A worker sets 20 kg crates on a roller table 700 mm long. Crates set down too near the worker must slide into line by themselves. Design the guide that does this, along the worker's side.

Datum: the table's centre line, at roller height. A crate is 600 mm long; its foot is 178 mm from the centre line when it lies true, and its wider upper part starts 160 mm up. Two brackets stand 250 mm to either side of the table's middle. Their faces lean outward, 30 degrees from vertical, starting 190 mm out and 5 mm up. Each has an M6 thread, 16 mm deep, 30 mm up its slope. Allow 200 N at mid-length. The guide must come off so that the rollers can be changed. Wet hall, one a year.

A crate's foot should land on a smooth slope and slide down it, so the guide is a flat bar lying on the brackets' leaning faces.

- Its 60 mm width reaches about 60 mm above the rollers, well under the crate's wider part. It catches a foot set up to 36 mm too far out.
- Its 640 mm length backs the whole crate and stays within the table.
- At 6 mm thick it leaves about 6 mm beside a crate that lies true.

With 200 N midway between brackets the moment is 25 N m. The section modulus is 360 mm³, so the stress is 69 MPa, with 2.5 mm of bending.

The two holes are countersunk on the crate's side, so no screw head catches the foot, and two screws free the guide. It is 304 flat bar, sawn to length and drilled: stock already has this section, and steel takes the crates' knocks without paint.

The model, in CadQuery:

```python
"""Table guide. It leans toward the operator: a crate that is set down short slides down it into line.

Drawn about the bar's own middle, without the lean: z runs along the table, y up the slope, and -x is the crate's side.
"""

import cadquery as cq


def either(half, middle=0):
    return [middle - half, middle + half]


CLEAR = {5: 5.5, 6: 6.6, 8: 9, 10: 11, 12: 13.5}
SUNK_HEAD = 2.24  # ISO 10642: head diameter over thread diameter
TABLE_GUIDE = (6, 60)
TABLE_GUIDE_L = 640
TABLE_GUSSET_X = either(250)


result = (
    cq.Workplane("XY")
    .box(*TABLE_GUIDE, TABLE_GUIDE_L)
    .faces("<X")
    .workplane(centerOption="CenterOfBoundBox")
    .pushPoints([(0, z) for z in TABLE_GUSSET_X])
    .cskHole(CLEAR[6], SUNK_HEAD * 6, 90)
)
```
